A teacher must be able to open a walking robot's battery bay with two fingers and no tool. Design the closure that also keeps the 48 g pack pressed forward.

Datum: middle of the bay's height, x measured rearward from the body's centre, mm.
- Floor and roof are at z = ±5.8 and end at x = 35.
- Both have a groove across: it starts at 31.3, is 0.9 deep from 32.8 to 33.1, and ends at 34. It is 12.4 wide.
- The pack ends at x = 30. A soft pad 3 thick, 12 wide and 6 high goes between it and you, squeezed by 1.
- The pack's leads and pull tab pass on both sides, so stay within 6.5 of the centre line.
- The body ends at x = 66.3. Don't stick out past it.

It should hold against a 10 g knock and come out with a pull under 20 N. Indoors, opened daily. We build 20 a year.

The closure has to hold 0.048 kg × 10 g = 4.7 N and still open by hand. Two spring arms do this, one against the floor and one against the roof.

It is PLA, printed on its side, so the arms bend along the layers and not across them. Each arm is 1.4 mm thick and 12 mm wide, rooted at x = 48, about 15 mm behind its barb. Pushing the barb down 0.8 mm takes 3 × 3000 × 2.74 × 0.8 / 15³ = 6 N an arm. With friction of 0.2, the shallow front slope goes in with about 11 N, and the 45° rear slope lets go near 18 N. Both need a test on a print.

A 1.2 mm lip on each arm stops against the deck's end, so the wall can't be pushed in too far. The pad's plate stands at x = 32. A 4.4 mm stem joins it to the handle, which ends flush with the body and is hollowed at both sides for finger and thumb.

The part in FreeCAD (millimetres):

```python
"""Rear wall. Shuts the battery bay: two spring arms click between the decks, and the handle reaches to the end of the body. z = 0 is the middle of the bay."""

import FreeCAD as App
import Part
from FreeCAD import Vector

FIT = 0.1
PLATE_END = 66.3
DECK_T, LOWER_DECK_Z, DECK_END = 2, -8.8, 35
UPPER_DECK_Z = 4.8
BAY_FLOOR = LOWER_DECK_Z + DECK_T
BAY_H = UPPER_DECK_Z - BAY_FLOOR
BATTERY, BATTERY_X = (70, 35, 10), 5  # 270 Wh a litre; it lies on the flat deck with 1.6 to swell by and 0.7 at each side
PAD, PAD_SQUEEZE = (3, 12, 6), 1  # foam on the rear wall keeps the pack against its stops
WALL_X = BATTERY[0] / 2 - BATTERY_X + PAD[0] - PAD_SQUEEZE  # the rear wall's sizes run toward -x
WALL_W, WALL_T, WALL_LIP, HANDLE_T, HANDLE_WAIST_R = 12, 1.6, 1.2, 4.4, 7
SPRING_ROOT, SPRING_T = 48, 1.4  # the wall's two spring arms
BARB = [(31.3, 0), (32.8, 0.9), (33.1, 0.9), (34, 0)]
BOTH = (1, -1)


def from_half(half):
    return half + [(x, -y) for x, y in half[::-1] if y]


top, tip, stem = BAY_H / 2 - FIT, BARB[0][0], HANDLE_T / 2
lip = DECK_END + FIT
plate = [(WALL_X, PAD[2] / 2), (WALL_X + WALL_T, PAD[2] / 2), (WALL_X + WALL_T, stem)]
arm = [(SPRING_ROOT, stem), (SPRING_ROOT, top - SPRING_T), (tip, top - SPRING_T), *[(x, top + z) for x, z in BARB],
       (lip, top), (lip, top + WALL_LIP), (lip + WALL_LIP, top + WALL_LIP), (lip + 2 * WALL_LIP, top), (SPRING_ROOT + 2, top)]

section = [Vector(-x, -WALL_W / 2, z)
           for x, z in from_half([*plate, *arm, (SPRING_ROOT + 5, stem), (PLATE_END, stem)])]
wall = Part.Face(Part.makePolygon(section + section[:1])).extrude(Vector(0, WALL_W, 0))
corners = [e for e in wall.Edges
           if e.BoundBox.YLength > WALL_W - 0.01
           and (abs(e.CenterOfMass.x + SPRING_ROOT) < 0.01 or abs(e.CenterOfMass.x + PLATE_END) < 0.01)]
wall = wall.makeFillet(0.6, corners)

for side in BOTH:  # hollows for finger and thumb
    wall = wall.cut(Part.makeCylinder(
        HANDLE_WAIST_R, BAY_H,
        Vector(HANDLE_WAIST_R - PLATE_END - 1, side * (WALL_W / 2 + HANDLE_WAIST_R - 1.5), -BAY_H / 2)))

result = wall
Part.show(result)
```
